- One sheet of the stator core in a 100 W servo motor with eight poles and twelve coils. The core is 29.4 mm long, including end sheets of another pattern.
- Inside it turns a rotor 19.7 mm across, with up to 5,000 rpm and about 0.8 T in the air gap.
- Outside, an aluminium frame with a 36.00 mm bore is fitted at 160 °C. It must still grip when the motor runs 80 K warm.
- Each coil has 42 turns of wire, 0.39 mm over its enamel, laid by a needle 0.85 mm across that enters from the bore. Film 0.15 mm thick lines the slots.
- Stacking and shrinking jigs hold the sheets at the rim, at 90°, 210° and 330°.
- 72 sheets go into a motor, so 2.16 million are needed a year.

At 5,000 rpm four pole pairs make 333 Hz, so the sheet has to be thin: 0.35 mm M270-35A. Over two million a year means a progressive die, and one closed ring with twelve teeth leaves nothing to join afterwards.

The bore is 20.4 mm, for 0.35 mm of air round the rotor. Each tooth collects flux from 5.3 mm of that bore, so at 2.7 mm wide it carries about 1.6 T. Neighbouring teeth are 120 electrical degrees apart, so the yoke between them carries up to 1/√3, or 0.58, of a tooth's peak flux. At the tooth's 1.6 T it would need 1.56 mm; it has 1.83 mm. The slot mouth is 1.4 mm, which passes the needle with 0.27 mm each side.

Outside, 36.06 mm gives the frame 0.06 mm to grip. About 0.03 mm of that goes when both are 80 K warm, since aluminium grows more than steel. Three half-round notches of 1.2 mm diameter at the rim take the jigs. Slot corners are rounded 0.2 mm at the mouth and 0.35 mm inside.

CAD program (FreeCAD, mm):

```python
"""Stator lamination."""

import math
import FreeCAD as App
import Part
from FreeCAD import Vector

FRAME_BORE = 36
TEETH = 12
SHEET_T = 0.35
SHRINK_FIT = 0.06  # the frame goes on at 160 C; 0.027 of this is left when the motor runs 80 K warm
STACK_D = FRAME_BORE + SHRINK_FIT
STATOR_BORE, TOOTH_W, TIP_Y, YOKE_R, SLOT_MOUTH, SLOT_R = 20.4, 2.7, 10.85, 16.2, 1.4, 0.2
NOTCH_D = 1.2
NOTCH_ANGLES = (90, 210, 330)
LINER_T = 0.15


def tan(degrees):
    return math.tan(math.radians(degrees))


def polar(radius, degrees):
    return Vector(radius * math.cos(math.radians(degrees)), radius * math.sin(math.radians(degrees)), 0)


HALF_SLOT = 180 / TEETH

# One side of a tooth that stands on +y, from the yoke to the bore
side = TOOTH_W / 2
root = Vector(side, math.sqrt(YOKE_R**2 - side**2), 0)
corner = Vector(side, TIP_Y, 0)
tip = Vector(TIP_Y * tan(HALF_SLOT) - SLOT_MOUTH / 2 / math.cos(math.radians(HALF_SLOT)), TIP_Y, 0)
mouth = polar(STATOR_BORE / 2, 90 - HALF_SLOT + math.degrees(math.asin(SLOT_MOUTH / STATOR_BORE)))
flank = [root, corner, tip, mouth]
mirrored = [Vector(-p.x, p.y, 0) for p in reversed(flank)]


def opening():
    """The bore and all the slots, with sharp corners."""
    edges = []
    for i in range(TEETH):
        angle = i * 2 * HALF_SLOT
        turn = App.Rotation(Vector(0, 0, 1), angle)
        following = App.Rotation(Vector(0, 0, 1), angle + 2 * HALF_SLOT)
        right = [turn.multVec(p) for p in flank]
        left = [turn.multVec(p) for p in mirrored]
        edges += [Part.LineSegment(a, b).toShape() for a, b in zip(right, right[1:])]
        edges.append(Part.Arc(right[-1], polar(STATOR_BORE / 2, 90 + angle), left[0]).toShape())
        edges += [Part.LineSegment(a, b).toShape() for a, b in zip(left, left[1:])]
        edges.append(Part.Arc(left[-1], polar(YOKE_R, 90 + angle + HALF_SLOT), following.multVec(root)).toShape())
    return Part.Face(Part.Wire(edges)).extrude(Vector(0, 0, SHEET_T))


def upright_edges(shape, *radii):
    """The edges through the sheet that stand at one of these distances from the axis."""
    found = []
    for e in shape.Edges:
        c = e.CenterOfMass
        if abs(c.z - SHEET_T / 2) < 0.001 and any(abs(math.hypot(c.x, c.y) - r) < 0.001 for r in radii):
            found.append(e)
    return found


def blank():
    """The full disc with its notches."""
    edges = []
    pitch = 360 / len(NOTCH_ANGLES)
    half_notch = math.degrees(2 * math.asin(NOTCH_D / 2 / STACK_D))
    for a in NOTCH_ANGLES:  # the stacking and shrinking jigs clock the sheets by these
        start, end = polar(STACK_D / 2, a - half_notch), polar(STACK_D / 2, a + half_notch)
        edges.append(Part.Arc(start, polar(STACK_D / 2 - NOTCH_D / 2, a), end).toShape())
        edges.append(Part.Arc(end, polar(STACK_D / 2, a + pitch / 2), polar(STACK_D / 2, a + pitch - half_notch)).toShape())
    return Part.Face(Part.Wire(edges)).extrude(Vector(0, 0, SHEET_T))


slots = opening()
slots = slots.makeFillet(SLOT_R + LINER_T, upright_edges(slots, root.Length, corner.Length))
slots = slots.makeFillet(SLOT_R, upright_edges(slots, tip.Length))

result = blank().cut(slots)
Part.show(result)
```
